Needed: 1,600 discs a year that carry a small tracked machine on the inside of its rubber belt, sixteen per machine. Zero is the disc's inner face, next to the belt's guide horns.

The axle runs 104 mm above the rubber, which gives by about 1 mm. The flat path is 45 mm wide from zero. Neighbouring axles are 250 mm away.

The axle is 25 mm with an 8 mm wide key. At 6 mm the hub bears on a bearing's inner ring, 33.6 mm across. A seal for a 40 mm shaft runs between 9 and 16 mm. The fixed housing around bearing and seal is 64 mm across and ends at 17 mm. Outside, a nut and a 92 mm cap close the hub at 43 mm: 52 mm spigot, three M6 screws on a 76 mm circle.

Loads are 2.6 kN upward on a kerb and 1.8 kN sideways at the rim. Weight matters; mud packs in.

A solid disc of this size would weigh 11 kg, or 177 kg a machine. So the metal goes into rim and hub, with a 5 mm web between them. That shape suits sand casting, and ductile iron takes kerb knocks that would crack grey iron.

The tread is 210 mm in diameter and 45 mm wide, to use the whole path. Its outer edge is rounded to 4 mm. The web is recessed 18 mm from the outer face and has three ports, which save weight and let mud out. Walls have 2° of draft.

The hub is 94 mm across, just over the cap. It is machined with a 52 mm pocket for nut and spigot, the keyed bore, and a 40 mm neck for the seal. The neck ends in a 31 mm nose that touches only the bearing's inner ring. Behind the cap's seat the hub is hollow, which keeps the iron thin there.

CAD program (OpenSCAD, mm):

```openscad
// Road wheel.

$fn = 96;

ROAD_D = 210;
DISC_GAP = 110;

// 6205-2RS, DIN 3760 AS
BORE = 25;
BEARING_W = 15;
NOSE_D = 31;
NECK_D = 40;
SEAL_W = 7;
SHOULDER = 46;
CAP = 43;

SEAL_GAP = 3;
WHEEL_KEY_W = 8;
WHEEL_KEYWAY = 3.3;
LEAD_IN = 1;
BREAK = 0.5;
HUB_D = 94;
POCKET_D = 52;
POCKET_L = 8;
HUB_TOP_T = 10;
SKIRT_T = 4;
SEAL_ROOM = 2;
CAP_CIRCLE = 76;
CAP_SCREWS = 3;
CAP_M = 6;
CAP_CORE = 5;
CAP_TAP = 12;
CAP_DRILL = 15;
RING_LEAD_IN = 30;  // degrees of the chamfers that O-ring and seal pass
WHEEL_W = 45;
RIM_OUT = 9;
RIM_IN = 5;
WEB_T = 5;
WEB_DEEP = 18;
CAST_R = 3;
DRAFT = 2;
RIM_BREAK = 1;
RIM_ROUND = 4;
WEB_Z = WHEEL_W - WEB_DEEP - WEB_T;
PORTS = 3;
PORT_FROM = 53;
PORT_TO = 88;
PORT_ANGLE = 54;
PORT_R = 9;
RIB_R = 2;

eps = 0.01;

// From the track's middle: the hub's nose on the bearing and the housing's mouth.
NOSE = SHOULDER + BEARING_W;
MOUTH = NOSE + SEAL_GAP + SEAL_W + LEAD_IN;

function unit(v) = v / norm(v);
function polar(r, angle) = r * [cos(angle), sin(angle)];

// Points of an arc; skip leaves out that many at either end.
function arc(centre, r, from, to, steps = 10, skip = 0) =
    [for (i = [skip : steps - skip]) centre + polar(r, from + (to - from) * i / steps)];

// The arc that rounds corner p between its neighbours a and b.
function corner(a, p, b, r) =
    let (
        u = unit(a - p),
        v = unit(b - p),
        half = acos(u * v) / 2,
        centre = p + unit(u + v) * r / sin(half),
        start = p + u * r / tan(half) - centre,
        from = atan2(start.y, start.x),
        turn = -sign(cross(u, v)) * (180 - 2 * half)
    )
    arc(centre, r, from, from + turn);

// An outline of (radius, z) points; a third number rounds that corner.
function rounded(points) =
    let (n = len(points), flat = [for (p = points) [p[0], p[1]]])
    [for (i = [0 : n - 1])
        each len(points[i]) > 2
            ? corner(flat[(i + n - 1) % n], flat[i], flat[(i + 1) % n], points[i][2])
            : [flat[i]]];

// From the cap's face through the nut's pocket to the nose.
function hub_bore() =
    let (pocket = POCKET_D / 2, bore = BORE / 2, floor_z = CAP - POCKET_L, nose = NOSE - DISC_GAP / 2)
    [
        [pocket + LEAD_IN, CAP],
        [pocket, CAP - LEAD_IN / tan(RING_LEAD_IN)],
        [pocket, floor_z],
        [bore, floor_z],
        [bore, nose + BREAK],
        [bore + BREAK, nose]
    ];

// From the nose, which bears on the inner ring alone, along the seal's track to the shoulder.
function hub_neck() =
    let (nose = NOSE - DISC_GAP / 2, end = MOUTH + SEAL_ROOM - DISC_GAP / 2, neck = NECK_D / 2)
    [
        [NOSE_D / 2, nose],
        [NOSE_D / 2, nose + LEAD_IN],
        [neck - LEAD_IN, nose + LEAD_IN],
        [neck, nose + LEAD_IN + LEAD_IN / tan(RING_LEAD_IN)],
        [neck, end, SEAL_ROOM],
        [neck + 2 * SEAL_ROOM, end]
    ];

module keyway() {
    translate([0, -WHEEL_KEY_W / 2, 0])
        cube([BORE / 2 + WHEEL_KEYWAY, WHEEL_KEY_W, CAP]);
}

module cap_threads() {
    for (i = [0 : CAP_SCREWS - 1])
        rotate([0, 0, i * 360 / CAP_SCREWS])
            translate([CAP_CIRCLE / 2, 0, CAP]) {
                translate([0, 0, -CAP_TAP])
                    cylinder(d = CAP_M, h = CAP_TAP + eps);
                translate([0, 0, -CAP_DRILL])
                    cylinder(d = CAP_CORE, h = CAP_DRILL + eps);
            }
}

// Hub, recessed web and rim of the road wheel; the hub is hollow under the cap's seat.
module dished_section(d) {
    r = d / 2;
    web = WEB_Z + WEB_T;
    lean = tan(DRAFT);
    hub = HUB_D / 2;
    roof_z = CAP - HUB_TOP_T;
    polygon(rounded(concat(hub_bore(), hub_neck(), [
        [POCKET_D / 2 + SKIRT_T, roof_z, 2 * CAST_R],
        [hub - SKIRT_T, roof_z, RIB_R],
        [hub - SKIRT_T + (roof_z - WEB_Z) * lean, WEB_Z, RIB_R],
        [r - RIM_IN - WEB_Z * lean, WEB_Z, CAST_R],
        [r - RIM_IN, 0],
        [r - RIM_BREAK, 0],
        [r, RIM_BREAK],
        [r, WHEEL_W, RIM_ROUND],
        [r - RIM_OUT + RIM_BREAK, WHEEL_W],
        [r - RIM_OUT, WHEEL_W - RIM_BREAK],
        [r - RIM_OUT - WEB_DEEP * lean, web, CAST_R],
        [hub + (CAP - web) * lean, web, CAST_R],
        [hub, CAP - RIM_BREAK],
        [hub - RIM_BREAK, CAP]
    ])));
}

// A ring sector with round corners, widened by grow all round.
function port_outline(grow) =
    let (
        side = PORT_ANGLE / 2,
        inner = PORT_FROM + PORT_R,
        outer = PORT_TO - PORT_R,
        a = side - asin(PORT_R / inner),
        b = side - asin(PORT_R / outer),
        r = PORT_R + grow,
        n = 24
    )
    concat(
        arc([0, 0], PORT_TO + grow, -b, b, n, 1),
        arc(polar(outer, b), r, b, side + 90, n),
        arc(polar(inner, a), r, side + 90, a + 180, n),
        arc([0, 0], PORT_FROM - grow, a, -a, n, 1),
        arc(polar(inner, -a), r, 180 - a, 270 - side, n),
        arc(polar(outer, -b), r, 270 - side, 360 - b, n)
    );

// The port widens upwards with the draft.
module port() {
    low = port_outline(-eps * tan(DRAFT));
    high = port_outline((WEB_T + eps) * tan(DRAFT));
    n = len(low);
    polyhedron(
        points = concat(
            [for (p = low) [p.x, p.y, WEB_Z - eps]],
            [for (p = high) [p.x, p.y, WEB_Z + WEB_T + eps]]
        ),
        faces = concat(
            [[for (i = [0 : n - 1]) i]],
            [[for (i = [0 : n - 1]) 2 * n - 1 - i]],
            [for (i = [0 : n - 1]) [i, i + n, (i + 1) % n + n, (i + 1) % n]]
        )
    );
}

difference() {
    rotate_extrude($fn = 180)
        dished_section(ROAD_D);
    for (i = [0 : PORTS - 1])
        rotate([0, 0, i * 360 / PORTS])
            port();
    cap_threads();
    keyway();
}
```
